Elevator for a hand-launched survey aircraft, 3,000 a year.

It hangs behind a tailplane that is 8 mm thick and 530 mm in span. Measure from the hinge line, which runs along the tailplane's underside, and from the centre plane. The tailplane ends 0.5 mm ahead of the line. Adhesive tape, 16 mm wide, is the hinge. Travel is 20° up and down. The fin ends ahead of the line, so one piece can run right across.

A control horn is glued on top, 28.7 mm right of centre. Its foot covers 7 to 22 mm behind the hinge and needs a flat face. Below the foot is a keel 2.5 mm thick and 3 mm deep, from 9 to 18 mm behind the hinge.

Through the horn the servo holds 0.20 N m. The highest air pressure is 383 Pa, at 25 m/s. Every gram here has to be balanced in the nose.

One servo drives both sides through one horn, so I make the elevator a single 530 mm piece. It is moulded foam, for lightness.

The chord behind the hinge is 33 mm. At full deflection and 25 m/s, with a hinge coefficient of 0.5, it needs 0.5 x 383 Pa x 0.0175 m² x 0.033 m = 0.11 N m, a little over half of what the servo holds.

Foam alone, though, can't carry that load out to its ends. With about 4 MPa in shear and a torsion constant of about 3,500 mm⁴, its stiffness is 0.014 N m², and the left end, 294 mm from the horn, would twist back by 0.21 N m/m x (0.294 m)² / (2 x 0.014 N m²) = 0.65 rad, or 37°, if the load stayed the same. The load fades in step with the deflection, so the end would settle at 20° / cosh √(2 x 0.65 / 0.35) = 6°, and lose 14° of its 20°. So a carbon tube 5 x 4 mm, 500 mm long, is glued into a groove 5.5 mm deep in the underside, 21.5 mm behind the hinge and so clear of the keel. The tube weighs 5.5 g, which the nose has to balance, and, at 4 GPa in shear, brings the twist down to about 3°. It is bought, so the model below shows only its groove.

The section keeps its full 8 mm for the first 22 mm, which gives the horn's foot its flat face, and then thins to 3 mm at the trailing edge.

With the hinge below, moving up closes the gap on top. The front is therefore bevelled at 32°, ample for 20°, and only the lowest 1 mm is left square beside the tape.

A slot 3.1 mm deep and 2.7 mm wide takes the keel. The rear corners are rounded to 8 mm, because sharp foam corners break in handling.

The part in build123d (millimetres):

```python
"""Elevator, drawn in its place on the aircraft: x to the left from the centre plane, y aft, z up. The hinge line lies at y = 1072, z = 88."""

import functools
import math
from build123d import *

WING_Z = 203
TRAILING_EDGE = 3
AILERON_HINGE_Y = 456
AILERON_SERVO = (414, 392)
TAIL_T = 8
RUDDER_HINGE = (1035, 117)
RUDDER_SWEEP = 16
RUDDER_HORN, RUDDER_SERVO = 22, 60  # along the hinge; ahead of it
TAIL_Z, TAIL_LE, ELEVATOR_HINGE_Y, TAIL_TE = 88, 981, 1072, 1105
TAIL_ROWS = [(0, TAIL_LE), (26, TAIL_LE + 2), (225, 1024), (252, 1036), (265, 1056)]  # x, leading edge
ELEVATOR_SERVO, ELEVATOR_JOGGLE = (-14.5, 954, 98), 14
ELEVATOR_TUBE, ELEVATOR_TUBE_Y, ELEVATOR_GROOVE = (5, 4, 500), 1093.5, 5.5  # outside, bore, length; the groove's depth
HINGE_GAP = 1
BEVEL = 30
SERVO_CASE = (23, 12, 24)
SERVO_ARM, ARM_T = 15, 2
HORN_T = 2.5
HORN_HOLE = (-2, 17)
HORN_KEEL = (2, 11, 3)
HORN_SETBACK = 7
WIRE = 1.5
ROD_SET = 4
STOPPER_HOLE = 2.5
STOPPER_GRIP = HORN_T + 0.2


def block(x0, x1, y0, y1, z0, z1):
    return Solid.make_box(abs(x1 - x0), abs(y1 - y0), abs(z1 - z0), Plane((min(x0, x1), min(y0, y1), min(z0, z1))))


def outline(points, radius=0):
    """A polygon on the XY plane, its corners rounded."""
    if sum(a[0] * b[1] - a[1] * b[0] for a, b in zip(points, [*points[1:], points[0]])) < 0:
        points = points[::-1]
    face = Face(Wire.make_polygon([Vector(*p) for p in points]))
    return face.fillet_2d(radius, face.vertices()) if radius else face


def side_prism(face, x0, x1):
    """A side view (y, z) drawn through from x0 to x1."""
    return Solid.extrude(Plane.YZ.offset(x0) * face, (x1 - x0, 0, 0))


def plan_prism(face, z0, z1):
    return Solid.extrude(Pos(0, 0, z0) * face, (0, 0, z1 - z0))


def window(x0, x1, y0, y1, radius=4):
    return outline([(x0, y0), (x1, y0), (x1, y1), (x0, y1)], radius)


def horn_slot():
    return block(HORN_KEEL[0] - 0.2, HORN_KEEL[1] + 0.2, -HORN_KEEL[2] - 0.1, 1, -HORN_T / 2 - 0.1, HORN_T / 2 + 0.1)


class Linkage:
    """A servo, its pushrod and its horn. side: along the servo's shaft; arm: the way its arm points; case: the way its case lies; base, aft, out: the horn's foot and its axes."""

    def __init__(self, shaft, side, arm, case, base, aft, out, joggle=0):
        self.shaft, self.side, arm = Vector(shaft), Vector(side), Vector(arm)
        self.case = Location(Plane(self.shaft, x_dir=case, z_dir=self.side))
        self.output = Location(Plane(self.shaft, x_dir=arm, z_dir=self.side))
        self.pin = self.shaft + arm * SERVO_ARM
        base = Vector(base) + self.side * ((self.shaft - Vector(base)).dot(self.side) + ROD_SET + joggle - STOPPER_HOLE - STOPPER_GRIP / 2)
        self.horn = Location(Plane(base, x_dir=aft, z_dir=Vector(aft).cross(Vector(out))))
        self.eye = base + Vector(aft) * HORN_HOLE[0] + Vector(out) * HORN_HOLE[1]
        run = self.eye - self.pin
        run -= self.side * run.dot(self.side)
        self.rod = Location(Plane(self.pin, x_dir=run, z_dir=self.side))
        self.keeper = self.rod * Pos(0, 0, -ARM_T / 2 - 0.2) * Rot(180, 0, 0)
        self.stopper = self.rod * Pos(run.length, 0, ROD_SET + joggle - STOPPER_HOLE)
        self.set_screw = self.stopper * Pos(0, 0, STOPPER_HOLE + WIRE / 2 + 4)
        self.clip = self.stopper * Pos(0, 0, -STOPPER_GRIP - 0.55)


def aileron_linkage(side):
    x, y = AILERON_SERVO
    return Linkage((side * x, y, WING_Z + SERVO_CASE[1] / 2), (side, 0, 0), (0, 0, -1), (0, 1, 0), (0, AILERON_HINGE_Y + HORN_SETBACK, WING_Z), (0, 1, 0), (0, 0, -1))


RUDDER_UP = Vector(0, math.sin(math.radians(RUDDER_SWEEP)), math.cos(math.radians(RUDDER_SWEEP)))
RUDDER_AFT = Vector(0, RUDDER_UP.Z, -RUDDER_UP.Y)
on_rudder = lambda aft, up, x=0: Vector(x, *RUDDER_HINGE) + RUDDER_AFT * aft + RUDDER_UP * up
LINKAGES = {
    "left aileron": aileron_linkage(1),
    "right aileron": aileron_linkage(-1),
    "elevator": Linkage(ELEVATOR_SERVO, (-1, 0, 0), (0, 0, 1), (0, 0, -1), (0, ELEVATOR_HINGE_Y + HORN_SETBACK, TAIL_Z + TAIL_T), (0, 1, 0), (0, 0, 1), ELEVATOR_JOGGLE),
    "rudder": Linkage(on_rudder(-RUDDER_SERVO, RUDDER_HORN, SERVO_CASE[1] / 2), RUDDER_UP, (1, 0, 0), RUDDER_AFT, on_rudder(HORN_SETBACK - 2, 0, TAIL_T / 2), RUDDER_AFT, (1, 0, 0)),
}


def flap_section(chord, hinge_side):
    """Across a rudder or elevator (aft, thickness): square on the tape's side, bevelled on the other."""
    half, front = TAIL_T / 2, HINGE_GAP / 2
    points = [(front, half), (chord - 11, half), (chord, TRAILING_EDGE / 2), (chord, -TRAILING_EDGE / 2), (chord - 11, -half),
              (front + (TAIL_T - 1) * math.tan(math.radians(BEVEL + 2)), -half), (front, half - 1)]
    return outline([(a, hinge_side * b) for a, b in points])


@functools.cache
def make_elevator():
    span = TAIL_ROWS[-1][0]
    with BuildPart() as elevator:
        add(side_prism(Pos(ELEVATOR_HINGE_Y, TAIL_Z + TAIL_T / 2) * flap_section(TAIL_TE - ELEVATOR_HINGE_Y, -1), -span - 1, span + 1))
        add(plan_prism(window(-span, span, 1000, TAIL_TE + 0.5, 8), 80, 100), mode=Mode.INTERSECT)
        add(LINKAGES["elevator"].horn * horn_slot(), mode=Mode.SUBTRACT)
        with BuildSketch(Plane.YZ):  # a groove for the carbon tube, which keeps the ends from twisting back
            with Locations((ELEVATOR_TUBE_Y, TAIL_Z)):
                SlotOverall(2 * ELEVATOR_GROOVE, ELEVATOR_TUBE[0] + 0.1, rotation=90)
        extrude(amount=ELEVATOR_TUBE[2] / 2 + 0.3, both=True, mode=Mode.SUBTRACT)
    return elevator.part


def case(size, radius=1.5):
    """A unit's case, about its middle."""
    with BuildPart() as part:
        Box(*size)
        if radius:
            fillet(part.edges().filter_by((Axis.X, Axis.Y, Axis.Z)[size.index(min(size))]), radius)
    return part.part


result = make_elevator()
```
